At the back of a tow tractor, a 25 mm drop pin holds the trolley's tow eye between two equal jaws, one above and one below. Design that jaw; we use 40 a year.

Everything is measured from the pin's axis. The upright mounting plate's face is 76.5 mm toward the tractor. The jaws' inner faces are 40 mm apart. Two round posts of 20 mm join them and stop the eye when it has swung 70° either way. They stand 53.2 mm to each side and 14.7 mm toward the tractor. The trolley's drawbar swings round outside a radius of 110 mm.

The pull reaches 1,300 N, but pin and post see 27 kN when the trolley is backed into its stop. One jaw must be able to take it all. The pin is dropped in by hand, often by someone who can't see the lower hole.

A flat plate, laser cut from 15 mm S355, is enough: no bends and no machining. It is welded to the mounting plate and the two posts, then painted.

The posts set the width. Their outer edges lie 63 mm from the middle, so the jaw is 140 mm wide and leaves a ledge of about 7 mm for the weld. Beyond the pin it narrows to a nose 35 mm out, with 20 mm corner radii, well inside the drawbar's swing.

The hole is 26 mm, 1 mm over the pin, so that the pin drops through both jaws despite some welding distortion. 22 mm of metal remains in front of it. With all 27 kN on one jaw, the pin bears with 27,000/(25 × 15) = 72 MPa, and the nose shears at 27,000/(2 × 22 × 15) = 41 MPa, well within S355.

The part in build123d (millimetres):

```python
"""Hitch jaw."""

from build123d import *

BODY_L = 1500
SKIN = 1.5
STEER_Y = 490
WHEELBASE = 850
OVERHANG = 250
REAR_Y = STEER_Y + WHEELBASE
HITCH_Y = REAR_Y + OVERHANG
HITCH_T = 15
HITCH_HOLE = 26
JAW_R = 35


def mirrored(half):
    """A whole outline, anticlockwise, from its right half."""
    return [*half, *[(-x, y) for x, y in half[::-1] if x]]


with BuildPart() as jaw:
    with BuildSketch() as outline:
        Polygon(*mirrored([(70, BODY_L - SKIN + HITCH_T - HITCH_Y), (70, 0), (25, JAW_R)]), align=None)
        fillet(outline.vertices().filter_by(lambda v: v.Y > -1), 20)
    extrude(amount=HITCH_T)
    Hole(HITCH_HOLE / 2)

result = jaw.part
```
